This is the left wall of a clothes drawer on ball slides. Measure heights from the drawer front's lower edge and depths from the front panel's back.

The front panel has two headed bolts for 15 mm cams (34 reach) at 46 and 138 high, 7.5 outside this wall's inner face. The drawer's back, 15 thick, starts 300 deep; its end has pilots at 46 and 138 for 4 x 40 screws. A 4 mm bottom sheet reaches 5.5 into the wall, underside at 27. The slide's rail is fixed outside at 92 high with 4 x 12 screws, 36 and 266 deep. The case's side is 28 outside the wall's inner face, and the slide needs 12.7 to 13.2 of that.

A rail crosses above at 175, and the chest's back is 327 deep. The drawer carries 90 N of clothes; a child on the front adds 134 N to this side. 100,000 a year, white.

Subtracting the slide leaves 15 mm for the wall, and 15 mm MDF is just right for a 12 mm deep cam bore with a 3 mm floor. The wall is 150 high and 320 long, sawn, grooved and bored, then painted. It clears the rail above by 16 mm and the chest's back by 7.

Two cams at the front edge hold the drawer front. Under a child's weight the bolts' 7.5 mm collars bear in the 8 mm edge bores and share the 134 N. The cams lie above and below the slide.

The bottom's groove is 4.6 x 6 and runs right through, which is the simplest cut and lets the sheet slide in from behind. The back's screws pass through countersunk 4.5 mm holes, 12.5 mm from the wall's end, so the board doesn't break out. The slide's pilots are 2.8 x 12, blind from outside. Long edges are rounded by 1 mm for hands and clothes.

CAD program (FreeCAD, mm):

```python
"""Left drawer side. Its inner face is up, and x is the height."""

import FreeCAD as App
import Part
from FreeCAD import Vector

EASE = 1  # radius on the long edges that a hand meets
BOARD = 15  # side panels and drawer walls
BOX_Z, BOX_H, BOX_L, ROOM_L = 9, 150, 320, 300  # the sides; ROOM_L is the clear depth
GROOVE_W = 4.6
GROOVE = 6
SUPPORT_T = 18
CORNER_ZS, SLIDE_Z, SLIDE_Y = (46, 138), 92, 1  # corner fittings; the slide's front end
GROOVE_Z = BOX_Z + SUPPORT_T + GROOVE_W / 2
DRAWER_RAIL_HOLES = (35, 265)
CAM_D = 15
CAM_BORE = 12
CAM_AXIS = 7.5
CAM_BACK = 34
EDGE_BORE = 8
FACE_DEPTH = 12
PILOT = 2.8
CLEAR = 4.5
COUNTERSINK = 8

SIDE_CAMS = [(z, -CAM_BACK) for z in CORNER_ZS]
SIDE_BOLTS = [(-CAM_AXIS, z) for z in CORNER_ZS]

# the outer face, seen from below: x is the height, y runs to the rear
SIDE_SCREWS = [(z, ROOM_L + BOARD / 2) for z in CORNER_ZS]
SIDE_PILOTS = [(SLIDE_Z, SLIDE_Y + y) for y in DRAWER_RAIL_HOLES]

side = Part.makeBox(BOX_H, BOX_L, BOARD, Vector(BOX_Z, -BOX_L, -BOARD))
long_edges = [e for e in side.Edges if abs(e.tangentAt(e.FirstParameter).y) > 0.999]
side = side.makeFillet(EASE, long_edges)

groove = Part.makeBox(GROOVE_W, BOX_L, GROOVE, Vector(GROOVE_Z - GROOVE_W / 2, -BOX_L, -GROOVE))
side = side.cut(groove)

# bores for cams in the board's face, and for their bolts in its edge
for x, y in SIDE_CAMS:
    side = side.cut(Part.makeCylinder(CAM_D / 2, CAM_BORE, Vector(x, y, -CAM_BORE)))
for z, x in SIDE_BOLTS:
    side = side.cut(Part.makeCylinder(EDGE_BORE / 2, CAM_BACK, Vector(x, 0, z), Vector(0, -1, 0)))

for x, y in SIDE_SCREWS:
    start = Vector(x, -y, -BOARD)
    side = side.cut(Part.makeCylinder(CLEAR / 2, BOARD, start))
    side = side.cut(Part.makeCone(COUNTERSINK / 2, 0, COUNTERSINK / 2, start))
for x, y in SIDE_PILOTS:
    side = side.cut(Part.makeCylinder(PILOT / 2, FACE_DEPTH, Vector(x, -y, -BOARD)))

result = side
Part.show(result)
```
